- Job: close the open side of a hollow shin beam on a knee brace, so that the beam resists twist. 40 a year.
- Datum: knee axis; x rearward, z up the limb, so all heights are below it.
- The beam is a sintered nylon shell. Its open face is flat, from x = -45 to 1, and ends at z = -309 with 15 mm corners.
- M3 inserts in the shell: at x = -38, z = -53, -72.5, -85.5, -112, -142, -172, -202, -232, -259, -279, -296; at x = -6, z = -112, -142, -172, -202, -232, -264, -296.
- Insert spacing can be off by 0.65 mm at the ends of the pattern.
- Webbing roots lie under the cover at z = -79 and -269, standing 0.2 mm proud. The upper one, a strap 25 mm wide, turns back round the cover's front edge and runs on over its leg side.
- A disc of 43.5 mm radius turns about the axis in the same plane.
- Load: 24 N m of twist; the closed box encloses about 1,250 mm² where it is narrowest. The leg's side carries a foam pad.

Twist loads the plate only lightly. 24,000 / (2 × 1,250) gives a shear flow of 9.6 N/mm, which is 3.2 MPa in a 3 mm plate. At 30 mm pitch each screw passes about 290 N.

PA12, laser-sintered like the shell, needs no mould at 40 a year. The plate is 45.4 x 262.7 mm, 0.3 mm inside the beam's edges, with 15 mm corners at the ankle. It starts at z = -46, which leaves 2.5 mm to the turning disc.

All 18 holes are countersunk, so that no head stands out toward the leg. The ten in the middle are round, 3.8 mm; they locate the cover and carry the twist. The eight further than 75 mm from the middle are slots 1.4 mm longer along the limb. A countersunk head seats only in line with its cone, so the clearance round the shank does not help it: the slots allow 0.7 mm each way, against 0.65 mm of scatter. Slots only 1 mm longer would miss by 0.15 mm. The outermost round holes, 60 mm from the middle, can be off by 0.65 × 60 / 121.5 = 0.32 mm, which lifts a head as far up its 90 degree cone, so all countersinks go 0.4 mm deeper than a flush head needs. It is also more than the 0.3 mm that a 3.6 mm hole leaves round the shank; 3.8 mm leaves 0.4 mm. The same flat face presses the webbing roots down by their 0.2 mm. The upper strap turns round the plate's front edge, which would chafe it if it were square: both corners of that edge have a 1 mm radius from z = -65 to -93.

CAD program (build123d, mm):

```python
"""Shin cover."""

import math
from itertools import accumulate
from build123d import *

RIM = 36
COVER_T = 3
THIGH_BEAM = [(-14, -44, 25, -40, 5), (25, -44, 25, -38, 5), (70, -44, 25, -33, 5), (130, -44, 25, -24, 5), (220, -44, 25, -14, 5), (323, -44, 25, -10, 5)]
SHIN_BEAM = [(-4, -45, 16, -45, 5), (40, -45, 14, -45, 5), (85, -45, 4, -41, 5), (130, -45, 1, -29, 5), (180, -45, 1, -12, 5), (240, -45, 1, 1, 5), (309, -45, 1, 6, 5)]
BEAM_END = 15
FRONT_TIP, FRONT_PATH, FRONT_LEG = (-122, 102, -90), [(76, 46), 60], (-41, 112, 73)
CALF_WING = dict(start=FRONT_TIP, path=[*FRONT_PATH, 14, (50, -24)], leg=FRONT_LEG, flare=(9, 9, 2), corner=15, height=76, level=-79, patch=44)
ANKLE_WING = dict(start=(-19, 6, 12), path=[(60, 22), 13, (52, 44), (130, 12), (55, 16), 20], leg=(-31, 96, 53), flare=(0, 8, 2), corner=15, height=77, level=-269, patch=44)
SHIN_COVER_SCREWS = [(x, -z) for z in (*range(112, 233, 30), 296) for x in (-38, -6)] + [(-38, -53), (-6, -264)]
COVER_CLEAR = 3.8  # 0.2 over ISO 273 coarse for M3, since the outermost round holes can be 0.32 off
COVER_SINK = 0.4  # countersinks are so much deeper, since a head that is off its hole's middle rides up the cone
COVER_ROUND, COVER_SLOT = 75, 1.4  # holes further than this from the middle of their pattern are so much longer, since sintered lengths scatter
EDGE_R, EDGE_HALF = 1, 14  # radius of the front edge's corners under the calf strap, and how far it runs to each side of the strap's middle
SHIN_COVER_TOP = -46
WEB_T = 1.5
STRAP_W = 25
TAB_T = 2
ANKLE_TAB_W = 36
ANCHOR_PITCH = 13
ANCHOR_TAIL = 8
ANCHOR_SET, ANCHOR_SQUEEZE = 7, 0.2  # webbing is screwed fast between a cover and its beam's front wall, so that no hardware faces the leg
GRIP_L, GRIP_T, TAIL_LEAD = 120, 1.5, 2.5  # hook tape under each tail; loop tape runs on round the strap
BUCKLE_SET = 47.5
BUCKLE_SCREWS = (9, 6)
BAR = (45, 3, 1.5)
BEAM_PAD = (36, 246)
COVER_FACE = RIM + COVER_T
TO_LEG = Rot(-90, 0, 0)
FROM_LEG = Rot(90, 0, 0)


def side(y):
    """The plane of the side view at y: its x and y are the limb's x and z, and it faces away from the leg."""
    return Plane.XZ.offset(-y)


def turned(*outline):
    """A solid of revolution about z from its corners (diameter, z)."""
    with BuildPart() as part:
        with BuildSketch(Plane.XZ):
            Polygon(*[(d / 2, z) for d, z in outline], align=None)
        revolve(axis=Axis.Z)
    return part.part


def countersunk(d, depth, clear):
    """The hole for an ISO 10642 screw, down from z = 0, with room to sink its head by COVER_SINK."""
    head = 2.24 * d + 2 * COVER_SINK
    return turned((0, 1), (0, -depth), (clear, -depth), (clear, (clear - head) / 2), (head, 0), (head, 1))


def countersunk_slot(d, depth, clear, travel):
    """The same hole, drawn out along y."""
    hole = countersunk(d, depth, clear)
    with BuildPart() as slot:
        extrude((hole & Face.make_rect(4 * d, 4 * depth, Plane.XZ)).face(), amount=travel / 2, both=True)
        with Locations((0, -travel / 2), (0, travel / 2)):
            add(hole)
    return slot.part


def step(move, share=1):
    """Where a straight, or a bend (radius, turn) with left turns positive, leads in plan."""
    if isinstance(move, tuple):
        return Pos(0, math.copysign(*move)) * Rot(0, 0, move[1] * share) * Pos(0, -math.copysign(*move))
    return Pos(move * share, 0)


def poses(path, start=(0, 0, 0)):
    """Place and heading at the start of a path and after each of its moves."""
    return list(accumulate(map(step, path), lambda place, move: place * move, initial=Location((start[0], start[1], 0), start[2])))


def along(path, move, share):
    """Place and heading part of the way through one move of a path."""
    return poses(path)[move] * step(path[move], share)


def belt(start, lead, wheels, last_turn):
    """The path from a pose, straight for lead, then round wheels (x, y, radius; negative for a right turn). The first wheel is only a radius."""
    centre = (start * Pos(lead, wheels[0])).position
    wheels, heading, path = [(centre.X, centre.Y, wheels[0]), *wheels[1:]], start.orientation.Z, [lead]
    for (x0, y0, r0), (x1, y1, r1) in zip(wheels, wheels[1:]):
        apart = math.hypot(x1 - x0, y1 - y0)
        leaving = math.degrees(math.atan2(y1 - y0, x1 - x0) - math.asin((r1 - r0) / apart))
        path += [(r0, (leaving - heading) % 360), math.sqrt(apart**2 - (r1 - r0) ** 2)]
        heading = leaving
    return [*path, (abs(wheels[-1][2]), last_turn)]


def run(move):
    """The length of a move."""
    return math.radians(abs(move[1])) * move[0] if isinstance(move, tuple) else move


def part_of(path, start, end):
    """A path between two lengths from its start."""
    marks = [0, *accumulate(map(run, path))]
    shares = [(min(b, end) - max(a, start)) / (b - a) for a, b in zip(marks, marks[1:])]
    return [(move[0], move[1] * share) if isinstance(move, tuple) else move * share for move, share in zip(path, shares) if share > 1e-6]


def back_along(path, out):
    """The way back beside a path, so far out on its right."""
    return [(move[0] + out * math.copysign(1, move[1]), -move[1]) if isinstance(move, tuple) else move for move in reversed(path)]


def wing_poses(wing):
    return [Pos(0, 0, wing["level"]) * pose for pose in poses(wing["path"], wing["start"])]


def anchor_pitch(width):
    return max(ANCHOR_PITCH, width - 2 * ANCHOR_TAIL)


def anchor_holes(move, at, length, width=STRAP_W):
    return [(move, at / length, way * anchor_pitch(width) / 2) for way in (-1, 1)]


def buckle_tab(bend, length, width):
    path = [19, bend, length]
    rivets = [(2, (1 + BUCKLE_SCREWS[0]) / length, way * BUCKLE_SCREWS[1]) for way in (-1, 1)]
    return dict(path=path, thickness=TAB_T, width=width, holes=anchor_holes(0, ANCHOR_TAIL, path[0], width) + rivets, corners=(0, 6))


def anchor_place(wing):
    """Where webbing starts under a cover, heading forward."""
    front = (THIGH_BEAM if wing["level"] > 0 else SHIN_BEAM)[-1][1]
    return Location((front + ANCHOR_SET + ANCHOR_TAIL, RIM, wing["level"]), 180)


def buckle_place(wing, tab=None):
    """A buckle's frame: x toward its loop, z away from the leg."""
    if tab:
        return anchor_place(wing) * poses(tab["path"])[2] * Pos(1, TAB_T) * TO_LEG
    return wing_poses(wing)[1] * Pos(BUCKLE_SET, 0) * Rot(0, 0, 180) * TO_LEG


def strap_place(wing):
    """Where a strap starts: under the cover beside a front wing, or on the tip of a rear wing."""
    return anchor_place(wing) if wing["start"] == FRONT_TIP else wing_poses(wing)[-1] * Pos(-2 * ANCHOR_TAIL, -WEB_T)


def cuff(wing, wheels, tab=None, surplus=0):
    """A strap from its anchor round the leg, through the buckle's loop and back as a tail, with its tapes. A surplus is doubled back and stands off."""
    bar = (buckle_place(wing, tab) * Pos(BAR[0], 0, BAR[1])).position
    root, lead = ([], 2 * ANCHOR_TAIL + 1) if tab else ([ANCHOR_TAIL + ANCHOR_SET - 0.3, (COVER_T / 2, -180)], BEAM_PAD[0] + 1)
    *standing, turn = belt(strap_place(wing) * poses(root)[-1], lead, [*wheels, (bar.X, bar.Y, -BAR[2])], -180)
    tail = part_of(back_along(standing, 2 * GRIP_T), 0, TAIL_LEAD + GRIP_L + 8)
    if surplus:
        tail += [(2 * WEB_T, 180), *part_of(back_along(tail, -4 * WEB_T), 0, surplus), (12, -55), 10]
    path = [*root, *standing, turn, *tail]
    tapes = [dict(path=part_of(back_along(standing[1 if tab else 2:], out), TAIL_LEAD, TAIL_LEAD + length), thickness=GRIP_T, width=STRAP_W) for out, length in ((0, math.inf), (GRIP_T, GRIP_L))]
    under_tail = strap_place(wing) * poses([*root, *standing, turn, *part_of(tail, 0, TAIL_LEAD)])[-1]
    return dict(strap=dict(path=path, thickness=WEB_T, width=STRAP_W, holes=anchor_holes(0, ANCHOR_TAIL, path[0])), loop=tapes[0], hook=tapes[1],
                loop_place=under_tail * Pos(0, -2 * GRIP_T), hook_place=under_tail * Pos(0, -GRIP_T))


ANKLE_TAB = buckle_tab((20, -50), 38, ANKLE_TAB_W)
FRONT_WHEEL = (FRONT_TIP[0] + FRONT_PATH[0][0], FRONT_TIP[1], FRONT_PATH[0][0] + WEB_T)
CALF_CUFF = cuff(CALF_WING, [40, (-30, 98, 58), (-66, 108, 57), FRONT_WHEEL])
SHIN_ANCHORS = [(CALF_WING, CALF_CUFF["strap"]), (ANKLE_WING, ANKLE_TAB)]


def hole_places(place, piece, left=0):
    """The frames of a strip's holes, z toward its right-hand side."""
    return [place * along(piece["path"], move, share) * Pos(0, left, across) * FROM_LEG for move, share, across in piece["holes"]]


def anchor_inserts(anchors):
    return [place for wing, web in anchors for place in hole_places(anchor_place(wing), web, web["thickness"] - ANCHOR_SQUEEZE)[:2]]


def anchor_screws(anchors):
    return [(place.position.X, place.position.Z) for place in anchor_inserts(anchors)]


def cover_outline(rows, way, knee_end):
    front, rear, end = rows[-1][1] + 0.3, rows[-1][2] - 0.3, way * (rows[-1][0] - 0.3)
    with BuildSketch() as outline:
        with Locations(((front + rear) / 2, (end + knee_end) / 2)):
            Rectangle(rear - front, abs(end - knee_end))
        fillet(outline.vertices().group_by(Axis.Y)[-(way > 0)], BEAM_END)
    return outline.sketch


def cover_holes(screws):
    """Round holes between the cuffs locate a cover and carry the twist; those toward its ends are slots along the limb."""
    middle = (min(z for _, z in screws) + max(z for _, z in screws)) / 2
    hole, slot = countersunk(3, COVER_T + 1, COVER_CLEAR), countersunk_slot(3, COVER_T + 1, COVER_CLEAR, COVER_SLOT)
    return [Pos(x, COVER_FACE, z) * TO_LEG * (slot if abs(z - middle) > COVER_ROUND else hole) for x, z in screws]


with BuildPart() as cover:
    extrude(side(RIM) * cover_outline(SHIN_BEAM, -1, SHIN_COVER_TOP), amount=-COVER_T)
    # The calf strap turns round the front edge, so both its corners are rounded there
    with BuildSketch(Plane.XY.offset(CALF_WING["level"])):
        with Locations((SHIN_BEAM[-1][1] + 0.3, RIM + COVER_T / 2)):
            Rectangle(2 * EDGE_R, COVER_T + 2)
        with Locations((SHIN_BEAM[-1][1] + 0.3 + 4 * EDGE_R, RIM + COVER_T / 2)):
            RectangleRounded(8 * EDGE_R, COVER_T, EDGE_R, mode=Mode.SUBTRACT)
    extrude(amount=EDGE_HALF, both=True, mode=Mode.SUBTRACT)
    add(cover_holes(SHIN_COVER_SCREWS + anchor_screws(SHIN_ANCHORS)), mode=Mode.SUBTRACT)

result = cover.part
```
